A flat mica heater must be pressed evenly against the underside of an aluminium hot plate that reaches 300 °C. This part does the pressing; one per unit, 300 units a year.

From the heater's centre, seen from above:
- Heater: 203.2 square, corners R6, 1 mm thick, in a pocket 206 square and 5 deep.
- Nine M4 screws on a 3 x 3 grid, pitch 88, each with disc springs 8 mm across that give 190 N.
- These pass through to the hot plate: four 8 mm columns at (±65, ±65); a probe with a 7 mm hexagon at (−13, 0); an 8 mm pillar at (8, −40); a 16 mm cut-out at (−34, 22).
- The heater's lead bulge, 22 x 12 and 4 high, is at (26, 24).
- It must stay within the pocket's depth.

Nine springs give 9 × 190 = 1.7 kN, about 0.04 MPa over the heater. The plate has to spread that between screws 88 mm apart. At 3 mm of stainless 304 a bay bows by roughly 0.03 mm (0.0058·q·a⁴/D); at half the thickness it would be eight times as much. Heater and plate together take 4 of the pocket's 5 mm.

The outline copies the heater's, so no mica is left unpressed at the edge. Laser cutting from levelled sheet makes it, with no bends.

Aluminium grows more than this steel. At the corner screws, 124 mm out, the difference is about 0.23 mm at 300 °C, so the screw holes are 5 mm and leave 0.5 mm all round. Columns, probe and pillar pass through 12 mm holes and the cut-out through 20 mm. The lead bulge gets a window of 28 x 18, 3 mm clear on every side.

CAD program (build123d, mm):

```python
"""Backing plate. Nine sprung screws press it on the heater with 1.7 kN, and follow as the mica settles."""

from build123d import *

HEATER = 203.2
HEATER_R = 6
BACKING_T = 3
CLAMP_PITCH = 88
MOUNT_PITCH = 130
SENSOR_AT = (-13, 0)
CUTOUT_AT = (-34, 22)
BOND_AT = (8, -40)
LEADS_AT = (26, 24)
WIDE = 5


def grid(x_pitch, y_pitch, across=2, along=2):
    return [(p.position.X, p.position.Y) for p in GridLocations(x_pitch, y_pitch, across, along).local_locations]


MOUNT_AT = grid(MOUNT_PITCH, MOUNT_PITCH)
CLAMP_AT = grid(CLAMP_PITCH, CLAMP_PITCH, 3, 3)


def heater_layer(t, screw_hole):
    """The outline that heater and backing plate share."""
    with BuildPart(mode=Mode.PRIVATE) as layer:
        with BuildSketch():
            RectangleRounded(HEATER, HEATER, HEATER_R)
            for points, d in ((CLAMP_AT, screw_hole), (MOUNT_AT + [SENSOR_AT, BOND_AT], 12), ([CUTOUT_AT], 20)):
                with Locations(points):
                    Circle(d / 2, mode=Mode.SUBTRACT)
        extrude(amount=t)
    return layer.part


with BuildPart() as plate:
    add(heater_layer(BACKING_T, WIDE))
    with BuildSketch(), Locations(LEADS_AT):
        RectangleRounded(28, 18, 4)
    extrude(amount=BACKING_T, mode=Mode.SUBTRACT)

result = plate.part
```
